Our scrubbing rollers throw litter backward through a window in the deck's rear wall. Something has to stop it and drop it into the tray below.

Measure from the rear axle (y forward) and the floor. The deck wall is at y = 176. Its window is 704 mm wide and 98 to 140 mm high. The deck rises 50, sinks 16 and shifts back by up to 4 mm. A sill under the window reaches back to y = 161 and rises with the deck to 148 mm. The tray's front lip is at y = 164 and its rear lip at y = 135, both 73 mm high; the tray slides out sideways. Two fixed side plates, 714 mm apart, are there to carry your part. Links swing overhead, down to 156 mm.

Expect wet grit, splinters and the odd screw at 5.5 m/s. One per machine, 300 a year.

Litter needs a wall to hit and a roof to stop it flying over. One sheet with a single fold gives both. It is 2 mm stainless 304, laser cut and folded, because it is always wet and grit will wear the paint off.

The wall stands over the tray's rear lip, at y = 135, so whatever drops off it lands in the tray. It ends at 75 mm, 2 mm above the lip, so the tray slides out freely.

The roof has little room: the sill rises to 148 mm and the links come down to 156. I set it between 152 and 154 mm. It reaches forward to y = 164, which leaves 8 mm to the deck wall when that has shifted back.

The sheet is 714 mm long, so its ends meet the side plates and need no flanges of their own. The fold has an inside radius of 2 mm and stiffens it along its length.

CAD program (OpenSCAD, mm):

```openscad
// Debris chute. Stands behind the housing's window, and turns what the rollers throw down into the tray.

$fn = 96;

HANGER_X = 345;
HANGER_T = 12;
TRAY_SECTION = [[164, 73], [164, 30], [108, 30], [108, 41], [135, 73]];
DEBRIS_RAIL_T = 2;
CHUTE_TOP = 154;

TRAY_FRONT = TRAY_SECTION[1][0];
CHUTE_Z = TRAY_SECTION[4][1] + 2;
HANGER_FACE = HANGER_X + HANGER_T;

t = DEBRIS_RAIL_T;
back = TRAY_SECTION[4][0];

function arc(centre, radius, from, to, steps = $fn / 4) =
    [for (i = [0:steps])
        let (a = from + (to - from) * i / steps)
        centre + radius * [cos(a), sin(a)]];

// The section of the folded sheet, with an inner bend radius of t.
module chute_section() {
    bend = [back + t / 2 + t, CHUTE_TOP - 2 * t];
    polygon(concat(
        [[TRAY_FRONT, CHUTE_TOP]],
        arc(bend, 2 * t, 90, 180),
        [[back - t / 2, CHUTE_Z], [back + t / 2, CHUTE_Z]],
        arc(bend, t, 180, 90),
        [[TRAY_FRONT, CHUTE_TOP - t]]
    ));
}

rotate([90, 0, 90])
    linear_extrude(height = 2 * HANGER_FACE, center = true)
        chute_section();
```
